Two of these go into each incubator door, so 4,000 a year. The door's stainless liner has a hollow that bulges into the door, with a heater on its back. The piece fills the space round that bulge and keeps hot air away from the door's edges and seal, at up to 180 °C.

Datum: middle of the door's bottom edge. The bulge is centred 437.5 up. At the liner's flat it is 572 wide and 724 high with 35 corners; its walls slope inwards at 25° over a depth of 24. The two pieces lie one on the other, from 3.2 to 27.2 off the flat.

Hinge plates leave 608 of width, the top sheet is 844 up, and the lowest 58 is for wiring. The heater's leads, a bundle about 8 thick, drop into it 100 to the right. A few screw ends stand up to 4 into the room at the top and sides; a soft piece may press onto them.

Two layers fill 24 mm, so each is a 12 mm ply. Melamine foam bears the heat beside the heater, weighs almost nothing and gives way to the screw ends.

The piece is a frame, 606 × 785 outside, with an opening of 569 × 721 and 33.5 mm corners. That is the bulge's size 3.2 mm off the flat, where the first ply begins, so the foam closes against the sloped wall there. Deeper in, the bulge narrows and a gap of 6 to 10 mm opens at the second ply. I accept it, because one outline then serves both plies and needs one die.

The frame is 18.5 mm wide at the sides, 45 at the top and 19 at the bottom. A slot 26 mm wide cuts through the bottom bar, 100 to the right, for the heater's leads. A steel-rule die cuts it all in one stroke.

The model, in FreeCAD:

```python
"""Rim foam. Closes round the liner's well, and keeps the heater's air from the door's edges and seal.

Heights (y) count from the ground under the cabinet, 60 below the door's bottom edge.
"""

import FreeCAD as App
import Part
from FreeCAD import Vector

HEIGHT = 905
SHEET = 1
ROOM_H = 665
FLOOR = 165
ROOM_Z = FLOOR + ROOM_H / 2
PLY = 12
FOAM_HIGH = HEIGHT - SHEET
WELL_W = 572
WELL_H = 724
DOOR_FOAM_W = 606
DOOR_FOAM_LOW = 118
HEATER_LEAD_X = 100


def window(x, y, w, h, depth):
    return Part.makeBox(w, h, depth, Vector(x - w / 2, y - h / 2, 0))


def plate(w, h, t, r):
    part = Part.makeBox(w, h, t, Vector(-w / 2, -h / 2, 0))
    corners = [e for e in part.Edges if e.BoundBox.ZLength > t / 2]
    return part.makeFillet(r, corners)


def door_ply():
    return Part.makeBox(DOOR_FOAM_W, FOAM_HIGH - 1 - DOOR_FOAM_LOW, PLY, Vector(-DOOR_FOAM_W / 2, DOOR_FOAM_LOW, 0))


foam = door_ply()
foam = foam.cut(plate(WELL_W - 3, WELL_H - 3, PLY, 33.5).translated(Vector(0, ROOM_Z, 0)))
foam = foam.cut(window(HEATER_LEAD_X, DOOR_FOAM_LOW, 26, 60, PLY))

result = foam
Part.show(result)
```
